- Covers the axle nut of a mower's drive wheel. It must stay on through bumps and hedges. Wheels are seldom changed, and a new one of these may be fitted then.
- Datum: the wheel's outer face, on its axis; outward is positive.
- To be covered: a nut 13 mm across flats, and a shaft end that reaches +5.5 mm.
- The wheel offers six slots, evenly spaced, between radii 19.2 and 22.4 mm, each 24° wide. Behind them runs a ledge of 22.5 mm inner radius whose back is at −6.6 mm.
- Room: up to 30 mm radius on the face and 11 mm outward, which is as near as the mower's floating body comes.
- Wet grass, sun, fertiliser.
- 120,000 a year, pushed on by hand.

The slots and the ledge suggest a snap fit, so the cap is one PP moulding with no loose fastener. PP bends repeatedly without cracking and shrugs off fertiliser. Sun makes plain PP brittle, so the grade must be UV-stabilised.

A shallow dome, 44 mm across and 9.5 mm high, has a roof 1.9 mm thick. That leaves 2.1 mm over the shaft end. Six legs hang from its rim. Their barbs reach a radius of 23 mm, so each leg bends in 0.6 mm to pass the slot. With a root of 1.85 mm and 6.85 mm of length, the strain is 1.5 × 1.85 × 0.6 / 6.85² = 3.5%, which PP takes. The barbs sit 0.25 mm behind the ledge, so the cap always snaps home. Their square backs hold it until it is prised off and replaced.

The barbs stand outside the dome's rim. Fingers of the upper mould half can therefore reach down and form their backs without slides. The legs' sides lean 4° so that those steel faces close without scraping.

CAD program (build123d, mm):

```python
"""Hub cap."""

import math
from build123d import *

SHUT_OFF = 4  # degrees, on faces where the two halves of a mould shut on each other
SNAP_ROOM = 0.25  # behind the barbs of the caps
SPOKES = 6
CAP_R, CAP_TOP_R, CAP_H, CAP_LEG = 22, 13, 9.5, 6.6
CAP_BARB = CAP_LEG + SNAP_ROOM


def rib(start, end, tip, root, t=1.6, draft=0.6):
    """A drafted rib between two points of the plan, t thick at its tip."""
    a, b = Vector(*start), Vector(*end)
    along = (b - a).normalized()
    across = Vector(-along.Y, along.X)
    grow = abs(root - tip) * math.tan(math.radians(draft))
    loop = lambda z, g: Wire.make_polygon([p + along * (e * g) + across * (s * (t / 2 + g)) + Vector(0, 0, z) for p, e, s in ((a, -1, -1), (b, 1, -1), (b, 1, 1), (a, -1, 1))])
    return Solid.make_loft([loop(tip, 0), loop(root, grow)], ruled=True)


def profile_face(points):
    """A section in the xz plane from its corners (x, z); a third number rounds that corner."""
    face = Face(Wire.make_polygon([(x, 0, z) for x, z, *_ in points]))
    for x, z, radius in (p for p in points if len(p) > 2):
        face = face.fillet_2d(radius, face.vertices().sort_by_distance((x, 0, z))[:1])
    return face


def turned(points):
    """A solid of revolution about z, from its half section (r, z)."""
    return Solid.revolve(profile_face(points), 360, Axis.Z)


def around(shape, count, start=0.0):
    return [Rot(0, 0, start + k * 360 / count) * shape for k in range(count)]


def cap_leg():
    return rib((CAP_R - 4, 0), (CAP_R + 3, 0), -CAP_BARB - 3, 0.5, 5.9, SHUT_OFF)


with BuildPart() as cap:
    with BuildSketch(Plane.XZ) as half:
        Polygon((0, CAP_H), (CAP_TOP_R + 1, CAP_H - 0.5), (CAP_R, 1.5), (CAP_R + 0.1, 0), (CAP_R - 1.8, 0), (CAP_R - 1.9, 0.8), (CAP_TOP_R + 0.3, CAP_H - 2.3), (0, CAP_H - 1.9), align=None)
        fillet([v for v in half.vertices() if abs(v.X - CAP_TOP_R) < 1.5], 3.5)
    revolve(axis=Axis.Z)
    leg = [(CAP_R - 1.75, 0.4), (CAP_R - 1.3, -CAP_BARB - 2.6), (CAP_R - 0.1, -CAP_BARB - 2.6), (CAP_R + 1, -CAP_BARB - 0.5), (CAP_R + 1, -CAP_BARB), (CAP_R + 0.22, -CAP_BARB), (CAP_R + 0.1, 0), (CAP_R - 0.5, 0.4)]
    add(around(turned(leg) & cap_leg(), SPOKES, 180 / SPOKES))  # snap legs

result = cap.part
```
